The rear bumper of a delivery vehicle is held by M8 bolts that pass right through steel tubes 40 mm deep with 2.5 mm walls, and each bolt, tightened to 15 kN, would crush its tube. Design the support that carries this force from the bolt's head, 13 mm across its flats, to the inside of the tube's far wall; it enters through the near wall, where it must also be fixed for good, and room round the bolt is at least 20 mm across. Eight go into each vehicle, 1,600 a year, and they face road salt.

A plain piece of tube does this, sawn to length with no other work. It stands on the inside of the far wall and comes out of the near one, so the bolt's head rests on the sleeve and never on the tube's wall.

Length is 40 − 2.5 + 2 = 39.5 mm. The last 2 mm stand proud, which leaves a corner for the weld that fixes it and keeps the head clear of the wall.

The bore is 9 mm, the clearance for M8, and the outside 14 mm. That gives 90 mm² of steel, or 166 MPa under 15 kN. The tightest place is under the head: its bearing face is only about 11.6 mm across, which leaves 43 mm² and 350 MPa. Mild steel bears some 490 MPa in such a local contact. With a wall of 1.5 mm the sleeve itself would have only 49 mm², or 303 MPa, and yield at 235. The sleeve is coated together with its frame.

CAD program (FreeCAD, mm):

```python
"""Tail sleeve."""

import FreeCAD as App
import Part
from FreeCAD import Vector

SLEEVES = {6: (10, 1.5), 8: (14, 2.5), 10: (20, 3)}  # tubes that keep a bolt from crushing a hollow section: diameter, wall
MAIN_TUBE = (40, 60, 2.5, 4)
LIGHT_TUBE = (30, 30, 2, 3)
TOWER_TUBE = (25, 25, 2, 3)
FLOOR_TUBE = (30, 40, 3, 0)
SLEEVE_OUT = 2
SLEEVE_LENGTHS = {"Tail sleeve": MAIN_TUBE[0] - MAIN_TUBE[2] + SLEEVE_OUT, "Bearer sleeve": LIGHT_TUBE[1] - LIGHT_TUBE[2] + SLEEVE_OUT,
                  "Mast sleeve": TOWER_TUBE[1] - TOWER_TUBE[2] + SLEEVE_OUT, "Floor sleeve": FLOOR_TUBE[1] - FLOOR_TUBE[2] + 1}


def boss(d, start, end):
    """Round boss along Z."""
    return Part.makeCylinder(d / 2, end - start, Vector(0, 0, start))


def ring(inside, outside, start, end):
    return boss(outside, start, end).cut(boss(inside, start, end))


piece = "Tail sleeve"
d = 8

outside, wall = SLEEVES[d]

result = ring(outside - 2 * wall, outside, 0, SLEEVE_LENGTHS[piece])
Part.show(result)
```
